- Purpose: join a crawler's grab handle to the side plate of its front frame, one leg on each side.
- Datum: the lower end of the plate's front edge. The edge is vertical, 93 mm high and 6 mm thick.
- The handle's end is a socket of 11.2 mm bore, 26 mm deep. Its axis leans 49 degrees forward from the vertical and crosses the leg's upright line 118 mm above datum, 5.5 mm ahead of the edge. The socket's mouth is 9 mm beyond that crossing.
- Load: 200 N upward at the grip, 100 mm ahead of the upright line.
- The joints are permanent. Plate and handle are stainless steel.
- Knocks, grit and sewage.
- 120 a year.

Bending decides this piece. Above the plate the leg carries 200 N x 100 mm = 20 N m. In 11 mm round bar that is 154 MPa, below the 205 MPa or so at which annealed 316 yields. A 10 mm bar would reach 204 MPa and have nothing in hand.

The bar is solid stainless steel 316, so it welds to plate and handle alike. It has one bend of 49 degrees at 16 mm radius. The bend ends 7.3 mm past the crossing of the two axes, just short of the socket's mouth, so only straight bar enters the socket, 25 mm deep.

The lower end stops 1 mm above the plate's corner. That leaves 92 mm of edge to weld along, and the upright part simply lies against it.

The part in OpenSCAD (millimetres):

```openscad
// Leg. The origin is the middle of its lower end, 1 mm above the datum and 5.5 mm ahead of it; z is up and -y is forward.
// LEG_BOTTOM and KNEE_Z are heights above a level 25 mm below the datum.

$fn = 96;

LEG_D = 11;
LEG_BOTTOM = 26;
KNEE_Z = 143;
KNEE_R = 16;
LEG_LEAN = 49;
LEG_TOP = 34;

eps = 0.01;

module leg() {
    rise = KNEE_Z - LEG_BOTTOM;
    setback = KNEE_R * tan(LEG_LEAN / 2);  // from the knee's corner to each end of its bend

    cylinder(h = rise - setback + eps, d = LEG_D);

    translate([0, -KNEE_R, rise - setback])
        rotate([90, 0, 90])
            rotate_extrude(angle = LEG_LEAN)
                translate([KNEE_R, 0])
                    circle(d = LEG_D);

    translate([0, 0, rise])
        rotate([LEG_LEAN, 0, 0])
            translate([0, 0, setback - eps])
                cylinder(h = LEG_TOP - setback + eps, d = LEG_D);
}

leg();
```
